A flat shoulder motor has a hollow rotor that turns at up to 3,200 rpm on two ball bearings. Their inner rings stand still on this spindle, which hangs from the motor housing's end wall. Datum: the lower face of the lower bearing.

- Bearings: 8 x 16 x 5 mm, stacked from 0 to 10 mm. The inner rings are 10.6 mm across.
- A spacer fills 10 to 14 mm.
- End wall: 14 to 17 mm, with an 8 mm hole. The spindle must be drawn tight from outside it.
- The rotor's spinning floor is 2 mm below the datum, in a 14 mm bore.
- It takes the rotor's side load and the gear's axial pull.
- 20 a year.

With the rings standing still, the spindle works like a bolt: a head below, the stack above it, and a thread at the top. It is turned from stainless 303 in one piece.

The head is 10.4 mm across, so it bears on the inner ring only. It is 1.5 mm thick, which leaves 0.5 mm to the spinning floor. The 7.99 mm shank slides into both bearings and also centres them in the wall's 8 mm hole.

The shank ends at 16.6 mm, 0.4 mm inside the wall's outer face, and an M6 thread goes on to 24 mm. A washer rests on the wall and not on the shank, so a thin M6 nut, set with thread lock, clamps rings, spacer and wall together. The thread stands 7 mm out of the wall: 1.6 mm for the washer, 3.2 mm for the nut, 2 mm for a slot across its end, and 0.2 mm to spare.

A screwdriver in the slot, through a ring spanner on the nut, keeps the spindle from turning with the nut. Nothing else would at first: head and shank are round, the rotor hides the head, and until the stack is clamped the inner rings turn freely on their balls.

Later, friction alone would barely do. At a friction of 0.15, each newton of clamping force turns the spindle with 0.16 N mm from the thread's pitch and 0.46 N mm from its friction, 0.62 N mm in all. The head rubs on the inner ring about 4.5 mm from the axis, and holds with 0.15 x 4.5 = 0.68 N mm. The nut's face takes about 0.6 N mm more from the spanner, so 2.5 N m clamps with about 2 kN. If the rings are oily, at a friction of 0.10, the head holds with only 0.45 N mm, and the screwdriver takes the other 0.17 x 2,000 = 340 N mm.

The model, in build123d:

```python
"""Motor spindle. The brief's datum, the lower face of the lower bearing, lies at z = 29.5."""

from build123d import *

EDGE = 0.3  # broken edges and lead-ins of turned pieces
TIGHT = 0.01  # comes off the seat of a bearing that is pressed in
GEAR = dict(od=70, w=6, pcd=62, n=12, length=14, pd=50.8, boss=32, boss_t=2, bore=16, bpcd=24, bolts=8, screw=4, cam=5.2, hub=15, hub_l=4, shaft=8)  # short cup, size 20
CUP_Z = 11.5
SPLINE_TOP = CUP_Z + GEAR["length"]
GENERATOR_Z = SPLINE_TOP - GEAR["cam"] - GEAR["hub_l"]
STATOR_Z = 30.5
ROTOR_BORE = 22
ROTOR_OVER = 1
ROTOR_BEARING = (8, 16, 5)
ROTOR_BEARING_Z = 29.5
SNAP_LIP = 2.5
SNAP_Z = ROTOR_BEARING_Z + 2 * ROTOR_BEARING[2]
BELL_FLOOR = 43.5
BELL_TOP = 46.5
SPINDLE_THREAD, SPINDLE_OUT, SPINDLE_SLOT = 6, 7, (1, 2)  # M6, which stands so far out of the wall; the slot in its end, wide and deep, is held while the nut is turned
DOWN = (Align.CENTER, Align.CENTER, Align.MAX)


def broken(profile):
    """A turned piece's (diameter, z) corners, outside first with z rising, as (r, z) with the outer corners chamfered. A third figure is that corner's own chamfer."""
    corners, points = [Vector(p[0] / 2, p[1]) for p in profile], []
    for k, here in enumerate(corners):
        come, go = (here - corners[k - 1]).normalized(), (corners[(k + 1) % len(corners)] - here).normalized()
        size = profile[k][2] if len(profile[k]) > 2 else EDGE
        points += [here - come * size, here + go * size] if size and here.X and come.cross(go).Z > 0.99 else [here]
    return [(p.X, p.Y) for p in points]


def half_section(profile):
    with BuildSketch(Plane.XZ) as sketch:
        Polygon(*broken(profile), align=None)
    return sketch.sketch


def rotor_profiles():
    """Rotor shaft, the fixed spindle that it turns on, and the spindle's foot"""
    (journal, outside, _), nose, top, magnets = ROTOR_BEARING, GENERATOR_Z + 0.3, SNAP_Z, STATOR_Z - ROTOR_OVER
    shaft = [(0, nose), (GEAR["shaft"] - 0.01, nose), (GEAR["shaft"] - 0.01, SPLINE_TOP), (ROTOR_BORE + 2, SPLINE_TOP), (ROTOR_BORE + 2, magnets, 0), (ROTOR_BORE - 0.04, magnets),
             (ROTOR_BORE - 0.04, top + SNAP_LIP), (outside - TIGHT, top + SNAP_LIP), (outside - TIGHT, ROTOR_BEARING_Z), (14, ROTOR_BEARING_Z, 0), (14, ROTOR_BEARING_Z - 2), (0, ROTOR_BEARING_Z - 2)]
    spindle = [(0, ROTOR_BEARING_Z - 1.5), (10.4, ROTOR_BEARING_Z - 1.5), (10.4, ROTOR_BEARING_Z), (journal - 0.01, ROTOR_BEARING_Z), (journal - 0.01, BELL_TOP - 0.4),
               (SPINDLE_THREAD, BELL_TOP - 0.4), (SPINDLE_THREAD, BELL_TOP + SPINDLE_OUT, 0.7), (0, BELL_TOP + SPINDLE_OUT)]
    foot = [(journal + 0.1, top, 0), (10.4, top, 0), (10.4, top + SNAP_LIP + 0.5), (18, top + SNAP_LIP + 0.5), (18, BELL_FLOOR), (journal + 0.1, BELL_FLOOR, 0)]
    return shaft, spindle, foot


ROTOR_SHAFT, MOTOR_SPINDLE, SPINDLE_FOOT = rotor_profiles()

with BuildPart() as spindle:
    revolve(half_section(MOTOR_SPINDLE))
    with Locations((0, 0, MOTOR_SPINDLE[-1][1])):
        Box(2 * SPINDLE_THREAD, *SPINDLE_SLOT, align=DOWN, mode=Mode.SUBTRACT)

result = spindle.part
```
